An air cylinder's braking is set by a small needle valve in its end block. This piece holds the needle, seals round it and stops it from being unscrewed completely. Yearly need: 2,400.

Heights are from the floor of a pocket in the block, 10 mm wide and 4.5 mm deep; the top may not stand out of it. Below the floor is a seat for a 7 x 1 mm O-ring, 8.5 mm wide and 2 mm deep, then an M8 x 0.75 thread. An air hole enters 11.5 mm below the floor and must stay open.

The stainless steel needle has an M4 x 0.5 stem and a 4.9 mm collar with a 3.5 x 1 mm O-ring. When shut, the collar's top is at -4 mm, the ring at -5.75 mm and the slotted tip at +3.25 mm. The needle must rise 2 mm and stop. A 3.5 mm screwdriver blade turns it all the way. Air is at 10 bar.

Brass turns quickly and runs well against a fine steel thread, so the piece is turned from bar and its hexagon milled.

A 5 mm barrel runs up from the lower end for 8 mm. The needle's O-ring slides in it, squeezed from 1 to 0.75 mm. The barrel ends at -2 mm, so the collar meets its end after exactly 2 mm of travel. The lower end, at -10 mm, stays 1.5 mm clear of the air hole and has a small lead-in for the ring.

Under the 9.8 mm flange a 7 mm neck, 2 mm long, holds the outer O-ring, also squeezed 25%. The flange seats on the pocket's floor and fixes the height.

Above it a 6 mm hexagon leaves room for a socket in the pocket and ends 1 mm below its top. A 4.2 mm counterbore, 1.5 mm deep, lets the blade follow the needle until it is shut.

CAD program (OpenSCAD, mm):

```openscad
// Needle retainer. z = 0 is the underside of the flange.

$fn = 96;

EDGE = 0.5;  // edge break
LEAD_ANGLE = 30;
M8 = 8;
M4 = 4;
RETAINER_AF = 6;  // a 6 mm socket fits the pocket
RETAINER_HEX_H = 2.5;
FLANGE_D = 9.8;
FLANGE_T = 1;
RETAINER_L = 10;
RETAINER_NECK_D = 7;
RETAINER_NECK_L = 2;
// in the retainer, where the needle's O-ring runs
BARREL_D = 5;
BARREL_L = 8;
BARREL_LEAD = 0.3;
// in the retainer: the blade follows the needle until it is shut
BLADE_ROOM_D = 4.2;
BLADE_ROOM_L = 1.5;

eps = 0.01;

// The bevel at the mouth of a bore that a seal enters, opening downwards at z = 0.
// The cone runs on to its tip inside the bore.
module lead_in(d, size) {
    r = d / 2 + size + eps * tan(LEAD_ANGLE);
    translate([0, 0, -eps])
        cylinder(r1 = r, r2 = 0, h = r / tan(LEAD_ANGLE));
}

module body() {
    rotate_extrude()
        polygon([
            [0, -RETAINER_L],
            [M8 / 2 - EDGE, -RETAINER_L],
            [M8 / 2, -RETAINER_L + EDGE],
            [M8 / 2, -RETAINER_NECK_L],
            [RETAINER_NECK_D / 2, -RETAINER_NECK_L],
            [RETAINER_NECK_D / 2, 0],
            [FLANGE_D / 2, 0],
            [FLANGE_D / 2, FLANGE_T],
            [0, FLANGE_T],
        ]);
    cylinder(d = RETAINER_AF / cos(30), h = FLANGE_T + RETAINER_HEX_H, $fn = 6);
}

module retainer() {
    top = FLANGE_T + RETAINER_HEX_H;

    difference() {
        body();

        translate([0, 0, -RETAINER_L - eps])
            cylinder(d = M4, h = RETAINER_L + top + 2 * eps);
        translate([0, 0, top - BLADE_ROOM_L])
            cylinder(d = BLADE_ROOM_D, h = BLADE_ROOM_L + eps);

        // barrel
        translate([0, 0, -RETAINER_L - eps])
            cylinder(d = BARREL_D, h = BARREL_L + eps);
        translate([0, 0, -RETAINER_L])
            lead_in(BARREL_D, BARREL_LEAD);
    }
}

retainer();
```
